A mobile robot's battery is pushed in from below through its floor plate. A cover must hold it from above and at the sides, also when the robot lies on its side for service.

Datum: the floor plate's top face, under the battery's centre; mm.

- Battery: 150 (x) by 80 (y), 2.5 kg, its top at 119.1.
- A foam pad, 120 x 40, lies on the battery and must be pressed from 3 to 2.1.
- The floor plate has M3 threads at (±91, ±20).
- The battery's lead leaves its top at (-55, -34) and must come out downward with the battery.
- Wheel carriers start at x ±108, a step in the floor plate at y -51, and a fan at height 137.
- Knocks: five times the battery's weight, about 125 N, upward or sideways.

120 needed a year.

The battery needs a bridge over it, not a box. A box would trap the lead. I cut a cross from 3 mm aluminium sheet and fold it into a hat with a tab at each end.

The top's underside lies at 121.2 mm, which presses the foam to 2.1 mm. The legs stand 2 mm from the battery's ends in x, and the tabs 1 mm from its faces in y, so it slides in freely but can't wander.

The bridge is 56 mm wide and the tabs 60 mm. Both leave the corner at (-55, -34) open for the lead.

An upward knock of 125 N at mid-span gives at most 125 x 157 / 4 = 4.9 N m on 56 x 3² / 6 = 84 mm³: 58 MPa, under a third of the sheet's yield. The feet reach x ±98, with 3.4 mm holes over the threads.

The part in CadQuery (millimetres):

```python
"""Battery cover."""

import cadquery as cq


def four(x, y, about=(0, 0)):
    return [(about[0] + u * x, about[1] + v * y) for v in (-1, 1) for u in (1, -1)]


CLEAR = {3: 3.4, 4: 4.5, 5: 5.5, 6: 6.6}  # clearance holes
BASE_Z = 35
BASE_T = 3
BASE_TOP = BASE_Z + BASE_T
BATTERY = (150, 80, 120)
PAD_T = 3
PAD_SQUEEZE = 0.9
BATTERY_Z = BASE_Z + PAD_T - PAD_SQUEEZE
BATTERY_TOP = BATTERY_Z + BATTERY[2]
THICK_T = 3
COVER_X, COVER_L, COVER_FOOT, COVER_TAB = 80, 56, 98, (60, 24)
COVER_H = BATTERY_TOP + PAD_T - PAD_SQUEEZE + THICK_T - BASE_TOP
COVER_END = BATTERY[1] / 2 + 1 + THICK_T
COVER_HOLES = four(91, 20)

# bends have an inside radius of one thickness
BEND_IN = THICK_T
BEND_OUT = 2 * THICK_T

INNER_X = COVER_X - THICK_T
INNER_H = COVER_H - THICK_T

# the strap over the battery, with its two feet
strap = (
    cq.Workplane("XZ")
    .polyline([
        (-COVER_FOOT, 0), (-INNER_X, 0), (-INNER_X, INNER_H),
        (INNER_X, INNER_H), (INNER_X, 0), (COVER_FOOT, 0),
        (COVER_FOOT, THICK_T), (COVER_X, THICK_T), (COVER_X, COVER_H),
        (-COVER_X, COVER_H), (-COVER_X, THICK_T), (-COVER_FOOT, THICK_T),
    ])
    .close()
    .extrude(COVER_L / 2, both=True)
)
strap = (
    strap.edges("|Y")
    .filter(lambda e: abs(e.Center().x) < COVER_FOOT - 1
            and THICK_T / 2 < e.Center().z < COVER_H - THICK_T / 2)
    .fillet(BEND_IN)
)
strap = (
    strap.edges("|Y")
    .filter(lambda e: abs(e.Center().x) < COVER_FOOT - 1
            and not 0.01 < e.Center().z < COVER_H - 0.01)
    .fillet(BEND_OUT)
)

# the tabs folded down over the battery's sides
tabs = (
    cq.Workplane("XY", origin=(0, 0, COVER_H - COVER_TAB[1]))
    .box(COVER_TAB[0], 2 * COVER_END, COVER_TAB[1], centered=(True, True, False))
    .edges("|X and >Z")
    .fillet(BEND_OUT)
    .cut(
        cq.Workplane("XY", origin=(0, 0, COVER_H - COVER_TAB[1]))
        .box(COVER_TAB[0], 2 * (COVER_END - THICK_T), COVER_TAB[1] - THICK_T,
             centered=(True, True, False))
        .edges("|X and >Z")
        .fillet(BEND_IN)
    )
)

foot_holes = (
    cq.Workplane("XY")
    .pushPoints(COVER_HOLES)
    .circle(CLEAR[3] / 2)
    .extrude(THICK_T)
)

result = strap.union(tabs).cut(foot_holes)
```
